- This is the soft fingertip of a robotic hand's little finger. It grips smooth objects without marking them.
- Position datum: the last joint; z toward the tip, x toward the grip from the hinge strip's middle plane.
- It sits on a PLA segment 41.5 mm long and completes its skin: half width 8.4 mm at z = 13, 7.9 at z = 30, rounded off at the tip; front between x = 9.7 and 11 up to z = 37.
- The segment's joint end is bevelled 45° from x = 1.1, z = 2.2. That face closes on its neighbour and must stay hard.
- Two insert holes, 3 mm across, enter from the back at z = 19.3 and 26 and end at x = 4.6. They must stay closed and well supported.
- A cord channel 2 mm across runs inside the segment at about x = 2.5, from the middle at z = 7.5 to a bend at y = 3.8, z = 16.2, and from there out at the back. It reaches x = 3.65 and must stay closed too.
- Load: 1.5 N at z = 31, up to 4.3 N at stall.
- PLA softens near 60 °C.
- 150 a year.

A fingertip touches objects with its front and the forward part of its sides, so the rubber covers these. It takes everything in front of about x = 3.5, from z = 13 to the tip. At the joint end its edge slopes forward behind the bevel, which stays hard.

The insert holes reach x = 4.6 and the cord channel x = 3.65, both deeper than that floor. A printed spine 10 mm wide therefore rises to x = 6.6 and runs to z = 30. It leaves 2 mm of plastic under the inserts and 3 to 4 mm of rubber over them. Beside the channel's bend only 0.4 mm of plastic is left, so look there for gaps in the print before casting. Past the spine the rubber is nearly 7 mm deep, so it yields most around z = 31 and beyond, where the finger touches.

Urethane of Shore A 30 is cast on the printed segment. It cures cold, since heat would soften the PLA, and it bonds as it sets, so the pad needs no fastener.

The model, in build123d:

```python
"""Little distal pad."""

import math
from collections import namedtuple
from functools import cache
from build123d import *

Finger = namedtuple("Finger", "y z fan toe proximal distal cover root joint")
FINGERS = {  # knuckle's y and z; fan and toe-in; lengths of the segments and the distal cover; cover's height at the knuckle and the middle joint
    "Index": Finger(35.8, 136.2, -1, 2, 46.5, 47.5, 37.5, 15.5, 10.5),
    "Middle": Finger(15.3, 136.7, 2.5, 0, 47.5, 45.5, 36, 17, 10.5),
    "Ring": Finger(-4.7, 136, 2.5, 0, 41, 42.5, 33, 15.5, 10.5),
    "Little": Finger(-24.7, 134.2, 7.5, 0, 33, 41.5, 31, 14.5, 10),
}
BACK_FULLNESS = 2.7
JOINT_HALF = 8.7
LIGAMENT_HALF = 0.6
FLEX = 1.7
TAIL = 16.3
BEVEL, BEVEL_LAND = 45, 0.5
CLAMP_SCREW = 26
PAD_START, PAD_EDGE = 10.5, 3.4
NAIL_CROWN, NAIL_HEIGHT, NAIL_SLOPE = 18, 2.9, 15  # the crowned facet on a fingertip's back; its height at the tip
HERE = Location()
ADD, CUT, KEEP = Mode.ADD, Mode.SUBTRACT, Mode.INTERSECT


def tan(degrees):
    return math.tan(math.radians(degrees))


def spot(at, *point):
    return (at * Pos(*point)).position


def way(at, *direction):
    return (spot(at, *direction) - at.position).normalized()


def section(y0, y1, back, mid, front, n_little, n_thumb, n_front):
    """A rounded outline, widest at x = mid. n: 2 is an ellipse's corner, 4 a full one."""
    points = []
    for k in range(36):
        c, s = math.cos(math.radians(10 * k)), math.sin(math.radians(10 * k))
        n = n_front if c > 0 else n_thumb if s > 0 else n_little
        r = (abs(c) ** n + abs(s) ** n) ** (-1 / n)
        points.append((mid + r * c * (front - mid if c > 0 else mid - back), (y0 + y1) / 2 + r * s * (y1 - y0) / 2))
    return Wire([Edge.make_spline(points, periodic=True, parameters=list(range(37)))])


def eased(rows, count):
    """Rows at even steps, on curves through the given ones that never overshoot them."""
    steps = [math.dist(a, b) for a, b in zip(rows, rows[1:])]
    rates = [[(v - u) / h for u, v in zip(a, b)] for a, b, h in zip(rows, rows[1:], steps)]
    slopes = [rates[0], *([2 * p * q / (p + q) if p * q > 0 else 0 for p, q in zip(a, b)] for a, b in zip(rates, rates[1:])), rates[-1]]
    for i in range(count):
        s, k = i * sum(steps) / (count - 1), 0
        while k < len(steps) - 1 and s > steps[k]:
            s, k = s - steps[k], k + 1
        t, h = s / steps[k], steps[k]
        yield [(1 + 2 * t) * (1 - t) ** 2 * a + t * (1 - t) ** 2 * h * p + t * t * (3 - 2 * t) * b + t * t * (t - 1) * h * q
               for a, b, p, q in zip(rows[k], rows[k + 1], slopes[k], slopes[k + 1])]


def digit_skin(rows, count):
    return Solid.make_loft([Pos(0, -rise, z) * Rot(heading, 0, 0) * section(-half, half, -back, 0, front, n, n, 2.1)
                            for z, rise, heading, half, back, front, n in eased(rows, count)])


@cache
def distal_skin(name):
    joint, tip = FINGERS[name].joint, FINGERS[name].distal
    rows = [(-1, JOINT_HALF, joint + 0.1, 11, BACK_FULLNESS), (13, 8.4, (joint + 7.3) / 2, 11, BACK_FULLNESS), (tip / 2 + 1, 8.2, 7.6, 9.7, BACK_FULLNESS), (tip - 11, 7.9, 6, 10.4, 2.9),
            (tip - 7, 7.6, 5, 10.4, 3.4), (tip - 4, 6.7, 4.2, 9.7, 3.9), (tip - 2, 5.3, 3.7, 8.5, 4), (tip - 0.7, 3.5, 3.2, 6.9, 3.6), (tip, 1.4, 2.5, 4.6, 2.8)]
    return digit_skin([(z, 0, 0, *rest) for z, *rest in rows], 28)


def block(x, y, z, mode, at=HERE):
    with Locations(at * Pos(min(x), min(y), min(z))):
        Box(abs(x[1] - x[0]), abs(y[1] - y[0]), abs(z[1] - z[0]), align=Align.MIN, mode=mode)


def cylinder(d, z, mode, *places):
    with Locations(*[at * Pos(0, 0, sum(z) / 2) for at in places]):
        Cylinder(d / 2, abs(z[1] - z[0]), mode=mode)


def outline(plane, points):
    """A polygon's face. A third number rounds that corner."""
    with BuildSketch(plane) as sketch:
        Polygon(*[p[:2] for p in points], align=None)
        for u, v, *radius in points:
            if radius:
                fillet(sketch.vertices().sort_by_distance((u, v, 0))[0], radius[0])
    return sketch.sketch


def side_profile(points, y, mode, at=HERE):
    """An outline in x and z, extruded across y."""
    extrude(outline(Plane(at * Plane.XZ.offset(-min(y)).location), points), abs(y[1] - y[0]), dir=way(at, 0, 1, 0), mode=mode)


def end_profile(points, z, mode, at=HERE):
    """An outline in x and y, extruded along z."""
    extrude(outline(Plane(at * Pos(0, 0, min(z))), points), abs(z[1] - z[0]), dir=way(at, 0, 0, 1), mode=mode)


def bevel_z(depth, flex=FLEX, angle=BEVEL):
    """How far from its joint a bevel is at that depth."""
    return flex + (depth - LIGAMENT_HALF) * tan(angle)


def bevelled_end(z, side, flex=FLEX, angle=BEVEL):
    """A segment's end in side view, from the ligament's seat to the front; a land blunts its edge."""
    land = LIGAMENT_HALF + BEVEL_LAND
    return [(x, z + side * bevel_z(depth, flex, angle)) for x, depth in ((LIGAMENT_HALF, land), (land, land), (15, 15))]


def nail_waste(name):
    f = FINGERS[name]
    with BuildPart() as part:
        block((-12, -1), (-12, 12), (f.cover - 1, f.distal + 1), ADD)
        cylinder(2 * NAIL_CROWN, (-20, 10), CUT, Pos(-NAIL_HEIGHT, 0, f.distal) * Rot(0, NAIL_SLOPE, 0) * Pos(NAIL_CROWN, 0, 0))
    return part.part


@cache
def distal_form(name):
    """A distal segment and its pad as one body."""
    end = FINGERS[name].cover
    with BuildPart() as part:
        add(distal_skin(name))
        side_profile([*bevelled_end(0, 1), (15, 60), (-15, 60), (-15, end), (-LIGAMENT_HALF, end),
                      (-LIGAMENT_HALF, TAIL + 0.1), (LIGAMENT_HALF, TAIL + 0.1)], (-12, 12), KEEP)
        add(nail_waste(name), mode=CUT)
    return part.part


@cache
def distal_pad_room(name):
    tip = FINGERS[name].distal
    with BuildPart() as part:
        side_profile([(16, PAD_START + 6), (6.5, PAD_START - 0.5, 1.5), (PAD_EDGE, PAD_START + 2.5, 3), (PAD_EDGE + 0.3, tip + 1), (16, tip + 1)], (-12, 12), ADD)
        end_profile([(0, -5), (6.6, -5, 2.5), (6.6, 5, 2.5), (0, 5)], (0, CLAMP_SCREW + 4), CUT)  # spine over channel and inserts
    return part.part


form = distal_form("Little")
room = distal_pad_room("Little")

with BuildPart() as part:
    add(form)
    add(room, mode=KEEP)

result = part.part
```
